Mount for a whip antenna on the shoulder of a foam drone body.

- Datum: a point 2.5 mm above the body's upper surface, with a vertical axis through it.
- The antenna leans 12° outward from that axis.
- Its socket has a 6.35 mm thread, 1/4-36. A 9 mm flange bears from below and a nut from above, with 3 mm between them.
- The socket's coaxial lead runs on down into the body through a 14 mm passage.
- There is about 30 mm of depth under the surface here, and the foam can be left solid round the part.
- Antenna: 148 mm long, 16 g. Air drag is 0.8 N at mid-length; people will also catch it with their sleeves.
- Rain and sun.
- 600 a year, half leaning left and half right.

The foam can't clamp a threaded socket or hold its angle, so a hard plug is glued into it. The leaning bore and sloping face would need an angled set-up in machining or a slide in a mould. Sintered PA12 makes both directly, and 600 small pieces a year don't call for a tool.

The plug is 18 mm across and 13 mm deep. It stands about 2.5 mm proud of the foam, which, less the chamfer, leaves a glued side of about 10 mm against a pull on the antenna. Its lower rim rests round the 14 mm passage. A 0.5 mm chamfer leads it into the foam.

The top is cut at 12°, square to the antenna, so the nut sits flat. A 6.5 mm hole takes the thread, and a 10 mm bore from below leaves the 3 mm that flange and nut clamp. Because that bore leans, the wall thins to about 1.2 mm just above the chamfer on one side, where the foam supports it. Turned round, the same piece serves the other shoulder.

The part in build123d (millimetres):

```python
"""Antenna seat. It leans the socket outward."""

from build123d import *

LEAD_IN = 0.5
ANTENNA_LEAN = 12
SEAT_D = 18
SEAT_H = 13
SMA_HOLE = 6.5
LOW = (Align.CENTER, Align.CENTER, Align.MIN)
HIGH = (Align.CENTER, Align.CENTER, Align.MAX)
CUT = Mode.SUBTRACT

with BuildPart() as plug:
    with Locations((0, 0, -SEAT_H)):
        Cylinder(SEAT_D / 2, 2 * SEAT_H, align=LOW)
    chamfer(plug.edges().group_by(Axis.Z)[0], LEAD_IN)
    with Locations(Rot(0, ANTENNA_LEAN, 0)):
        Box(40, 40, 30, align=LOW, mode=CUT)
        Cylinder(SMA_HOLE / 2, 8, mode=CUT)
        with Locations((0, 0, -3)):
            Cylinder(5, 20, align=HIGH, mode=CUT)

result = plug.part
```
